This part is the moving hand in the wrist of a robot that carries 50 kg: it swings on one reducer and carries the next. Measure from the point where both axes cross. The swing reducer's output, 104 mm across with eight M8 threads on an 80 mm circle, faces it 34 mm to the left. The tool reducer enters from the front, with a 128 mm pilot, a seat at 146 mm and sixteen M6 screws on a 147 mm circle. Its input shaft runs in a 28 x 7 mm bearing at 55 to 62 mm. A pair of mitre gears in oil must be fitted from the right, where a cap with a 102 mm spigot and four M6 screws on a 122 mm circle closes the room at 96 mm. One gear's 15 mm shaft comes through the hollow swing reducer. Round that reducer the forearm's face stands 22 mm to the left, and the housing must swing clear of it. An 8 mm gauge notch for the swing's zero is pressed in on top, 31 mm to the left, with its face 61 mm up; a 3 mm mark on top, 141 mm ahead, shows the tool's zero. The swing torque peaks at 700 N m. Fifty a year.

Gears, bearing and two reducers have to share one oil-tight room, so a single casting beats bolted plates with their joints. A356 in sand, treated to T6, keeps the wrist light, and one core forms the room.

On the left a 3 mm recess centres the reducer's output, with a 10 mm floor under the M8 screws. At 700 N m each passes 700 / (8 x 0.04) = 2.2 kN by friction. The round hub is 176 mm across with walls of about 10 mm.

The front barrel is 164 mm across, which leaves 5.5 mm outside the M6 threads. The reducer's pilot and the bearing's seat are bored from the same side in one set-up, so the input shaft runs true; a 42 mm boss leaves 7 mm round the bearing, but only 5.3 mm on the left, where the housing's side cuts the boss off 19.3 mm from the shaft's axis.

The gears go in through the 102 mm mouth on the right. Two M10x1 plug holes serve to fill and drain the oil.

CAD program (FreeCAD, mm):

```python
"""Swivel housing."""

import math
import FreeCAD as App
import Part
from FreeCAD import Vector

HAND = 185
PITCH = {3: 0.5, 4: 0.7, 5: 0.8, 6: 1, 8: 1.25, 10: 1.5, 12: 1.75, 16: 2}
TAP_DRILL = {3: 2.5, 4: 3.3, 5: 4.2, 6: 5, 8: 6.8, 10: 8.5, 12: 10.2, 16: 14}
CLEARANCE = {3: 3.4, 4: 4.5, 5: 5.5, 6: 6.6, 8: 9, 10: 11, 12: 13.5, 16: 17.5}
POINT = math.tan(math.radians(20)) / 2  # the cone of a 140 degree drill, for each mm of diameter
JIG_POINT = math.tan(math.radians(31)) / 2  # the same at 118 degrees
GRIP = 0.02  # a bearing's seat is N7
STOCK, DRAFT = 2.5, math.tan(math.radians(1.2))  # on castings


def face_x(x, way=1):
    """A face that looks along x; its second coordinate runs down."""
    return App.Placement(Vector(x, 0, 0), App.Rotation(Vector(0, -way, 0), Vector(0, 0, -1), Vector(way, 0, 0), "ZXY"))


def face_y(y, way=1):
    """A face that looks along y; its second coordinate runs down."""
    return App.Placement(Vector(0, y, 0), App.Rotation(Vector(way, 0, 0), Vector(0, 0, -1), Vector(0, way, 0), "ZXY"))


def face_z(z, x=0, y=0):
    return App.Placement(Vector(x, y, z), App.Rotation())


def polar(r, angle):
    return r * math.cos(math.radians(angle)), r * math.sin(math.radians(angle))


def radial(angle, r, y):
    """A face that looks away from the y axis."""
    (x, z), (u, v) = polar(r, angle), polar(1, angle)
    return App.Placement(Vector(x, y, z), App.Rotation(Vector(0, 0, 1), Vector(u, 0, v)))


def spot(plane, at, z=0):
    """The plane, moved to one of its points."""
    return plane * App.Placement(Vector(at[0], at[1], z), App.Rotation())


def spun(profile, plane):
    """A closed profile (radius, height) revolved about the plane's normal."""
    points = [Vector(r, 0, z) for r, z in profile]
    solid = Part.Face(Part.makePolygon(points + points[:1])).revolve(Vector(0, 0, 0), Vector(0, 0, 1), 360)
    solid.Placement = plane
    return solid


def drum(rows, plane):
    """A full body of revolution through rows (radius, height)."""
    return spun([(0, rows[0][1])] + rows + [(0, rows[-1][1])], plane)


def roof(plane, reach, stock=STOCK):
    """What is trimmed off a flat end that crosses the parting, so that it has draft, and keeps its stock out to `reach`."""
    ridge = stock + reach * DRAFT
    outline = [(-2 * reach, ridge - 2 * reach * DRAFT), (0, ridge), (2 * reach, ridge - 2 * reach * DRAFT), (2 * reach, 60), (-2 * reach, 60)]
    points = [Vector(-500, v, z) for v, z in outline]
    solid = Part.Face(Part.makePolygon(points + points[:1])).extrude(Vector(1000, 0, 0))
    solid.Placement = plane
    return solid


def barrel(rows, plane):
    """A drum whose axis lies in the parting. Rows rise; both ends get their stock and draft."""
    (r0, z0), (r1, z1) = rows[0], rows[-1]

    def longer(a, b, z):
        return a[0] + (a[0] - b[0]) * min(abs((z - a[1]) / (a[1] - b[1])), 0.5), z

    body = drum([longer(rows[0], rows[1], z0 - 10)] + rows[1:-1] + [longer(rows[-1], rows[-2], z1 + 10)], plane)
    back = plane * App.Placement(Vector(0, 0, z0), App.Rotation(Vector(1, 0, 0), 180))
    return body.cut(roof(back, r0)).cut(roof(spot(plane, (0, 0), z1), r1))


def rounded(points, radii):
    """A closed polygon with a radius at each corner."""
    bends = []
    for k, (point, r) in enumerate(zip(points, radii)):
        if not r:
            bends.append([point] * 3)
            continue
        a = (points[k - 1] - point).normalize()
        b = (points[(k + 1) % len(points)] - point).normalize()
        half = a.getAngle(b) / 2
        middle = (a + b).normalize()
        bends.append([point + a * (r / math.tan(half)), point + middle * (r / math.sin(half) - r), point + b * (r / math.tan(half))])
    edges = []
    for bend, following, r in zip(bends, bends[1:] + bends[:1], radii):
        if r:
            edges.append(Part.Arc(*bend).toShape())
        edges.append(Part.LineSegment(bend[2], following[0]).toShape())
    return Part.Wire(edges)


def section(x, y0, y1, z0, z1, lean0, lean1, r):
    """A faceted section across x. Its sides have a crease on the parting, z = 0, and lean in from there."""
    points = [(y1, 0), (y1 - lean1, z1), (y0 + lean0, z1), (y0, 0), (y0 + lean0, z0), (y1 - lean1, z0)]
    return rounded([Vector(x, y, z) for y, z in points], [0, r, r, 0, r, r])


def lofted(rows):
    return Part.makeLoft([section(*row) for row in rows], True, True)


def screw_ring(pattern):
    """Evenly spaced points, the first one half a pitch from x."""
    _, count, circle = pattern
    return [polar(circle / 2, 360 * (k + 0.5) / count) for k in range(count)]


def bore(plane, d, top, floor, lead=0):
    """A bore, with a chamfer at the mouth if it has a lead."""
    mouth = [(d / 2 + lead, top), (d / 2, top - lead)] if lead else [(d / 2, top)]
    return drum(mouth + [(d / 2, floor)], plane)


def tapped(plane, pattern, depth):
    """Blind threaded holes, with the drill's run-out below the thread."""
    size = pattern[0]
    drill = TAP_DRILL[size]
    floor = -depth - 2.5 * PITCH[size]
    rows = [(0, 0), (size / 2, 0), (size / 2, -depth), (drill / 2, -depth), (drill / 2, floor), (0, floor - POINT * drill)]
    return [spun(rows, spot(plane, at)) for at in screw_ring(pattern)]


def jig_bore(plane, d, depth):
    """A plain hole that is drilled, or drilled and reamed, in a jig."""
    return spun([(0, -depth - JIG_POINT * d), (d / 2, -depth), (d / 2, 1), (0, 1)], plane)


def plug_hole(plane, thread, length):
    size, pitch, depth = thread
    drill = size - pitch
    return spun([(0, -length - JIG_POINT * drill), (drill / 2, -length), (drill / 2, -depth), (size / 2, -depth), (size / 2, 1), (0, 1)], plane)


NOTCH = (8, 8)
WITNESS = (3, 1)

# The reducers, hollow unit 160
PILOT, SEAT, LENGTH, STUB = 128, 24, 54, 8  # the case: pilot, the face that it seats on, length; the shaft's length past the case
CASE_SCREWS = (6, 16, 147)  # size, count, circle
CARRIER, CARRIER_SCREWS = 104, (8, 8, 80)
RECESS = 3

MOUNTING = 50  # from a mitre gear's back to the apex of its cone
A5_OUT = 34
NOSE_Y = 22
SWIVEL_R = 82
A5_MARK = (90, 61, 31)  # angle, radius, y
TAPER_PLUG = (10, 1)
SWIVEL_PLUG_HOLE = ((*TAPER_PLUG, 15), 20)
A6_OUT, SWIVEL_CAP_Y, SWIVEL_Y = HAND - 15, -96, NOSE_Y - 2
A6_SEAT = A6_OUT - SEAT
A6_INPUT_X = A6_OUT - LENGTH - STUB
SWIVEL_HUB = [(70, SWIVEL_CAP_Y), (82, -80), (88, -56), (88, SWIVEL_Y - 5)]
SWIVEL_ROWS = [(0, -88, 13, -84, 84, 3, 2, 26), (55, -100, 19, -73, 73, 4, 2, 32), (100, -92, 19, -60, 60, 4, 2, 36), (132, -64, 16, -44, 44, 3, 2, 30)]
SWIVEL_BARREL = [(50, 95), (62, 98), (SWIVEL_R, 119), (SWIVEL_R, A6_SEAT)]
SWIVEL_MOUTH, SWIVEL_CAP, SWIVEL_CAP_SCREWS, SWIVEL_FLOOR = 102, 138, (6, 4, 122), 10
SWIVEL_PLUGS = [radial(101, 88, -31), radial(70, 85.5, -66)]
A5_NOTCH, A6_MARK = radial(*A5_MARK), face_z(SWIVEL_R, A6_SEAT - 5)
INPUT_BEARING, INPUT_BEARING_X, BEARING_BOSS = (15, 28, 7), MOUNTING + 5, (42, MOUNTING + 2, MOUNTING + 16)  # behind the last mitre gear; its boss: diameter, from, to


def swivel_casting():
    casting = barrel(SWIVEL_HUB, face_y(0))
    casting = casting.fuse(barrel([(59, 0), (59, A5_OUT + RECESS)], face_y(0))).removeSplitter()
    casting = casting.fuse(lofted(SWIVEL_ROWS)).removeSplitter()
    front = drum(SWIVEL_BARREL[:-1] + [(SWIVEL_BARREL[-1][0], A6_SEAT + 10)], face_x(0))
    front = front.cut(roof(face_x(A6_SEAT), 82)).cut(roof(face_x(SWIVEL_BARREL[0][1] + 1.5, -1), 50, 0))
    return casting.fuse(front).removeSplitter()


def swivel_room():
    floor, mouth, cored = A5_OUT - SWIVEL_FLOOR - STOCK, SWIVEL_MOUTH / 2 - STOCK, PILOT / 2 - STOCK
    room = drum([(mouth, SWIVEL_CAP_Y - 18), (mouth, -80), (70, -74), (78, -54), (78, 4), (74, 8), (53, 8), (50, floor), (30, floor), (30, A5_OUT + 18)], face_y(0))
    room = room.fuse(lofted([(40, -74, 11, -60, 60, 2, 2, 20), (98, -72, 11, -44, 44, 2, 2, 24), (118, -50, 11, -34, 34, 2, 2, 20)])).removeSplitter()
    room = room.fuse(drum([(19, 103), (54, 108), (cored, 116), (cored, A6_SEAT + 18)], face_x(0))).removeSplitter()
    d, start, end = BEARING_BOSS
    boss = Part.makeCylinder(d / 2, end - start)
    boss.Placement = face_x(end, -1)
    return room.cut(boss)


def swivel_sides():
    size, seat = CARRIER_SCREWS[0], SWIVEL_CAP_Y - A5_OUT + SWIVEL_FLOOR

    inner = face_y(A5_OUT + RECESS)
    tools = [bore(inner, 122, 5, 0), bore(inner, CARRIER, 0, -RECESS, lead=0.5)]
    tools += [bore(spot(inner, at), CLEARANCE[size], -RECESS, -RECESS - SWIVEL_FLOOR) for at in screw_ring(CARRIER_SCREWS)]

    outer = face_y(SWIVEL_CAP_Y, -1)
    tools += [bore(outer, SWIVEL_CAP + 4, 6, 0), bore(outer, SWIVEL_MOUTH, 0, -18, lead=0.5)]
    tools += tapped(outer, SWIVEL_CAP_SCREWS, 10)
    tools += [bore(spot(outer, at), 18, seat + STOCK + 1, seat) for at in screw_ring(CARRIER_SCREWS)]

    front = face_x(A6_SEAT)
    tools += [bore(front, 168, 6, 0), bore(front, PILOT, 0, -(LENGTH - SEAT + 2), lead=1)]
    tools += tapped(front, CASE_SCREWS, 2 * CASE_SCREWS[0] + 2)
    (_, outside, width), shoulder = INPUT_BEARING, INPUT_BEARING_X - A6_SEAT
    tools += [
        bore(front, outside + 0.4, A6_INPUT_X - A6_SEAT, shoulder + width),
        bore(front, outside - GRIP, shoulder + width, shoulder),
        bore(front, outside - 4, shoulder, BEARING_BOSS[1] - A6_SEAT - 0.5),
    ]
    return tools


housing = swivel_casting().cut(swivel_room())
for tool in swivel_sides():
    housing = housing.cut(tool)
for plane in SWIVEL_PLUGS:
    housing = housing.cut(plug_hole(plane, *SWIVEL_PLUG_HOLE))
housing = housing.cut(jig_bore(A5_NOTCH, *NOTCH))
housing = housing.cut(jig_bore(A6_MARK, *WITNESS))

result = housing.removeSplitter()
Part.show(result)
```
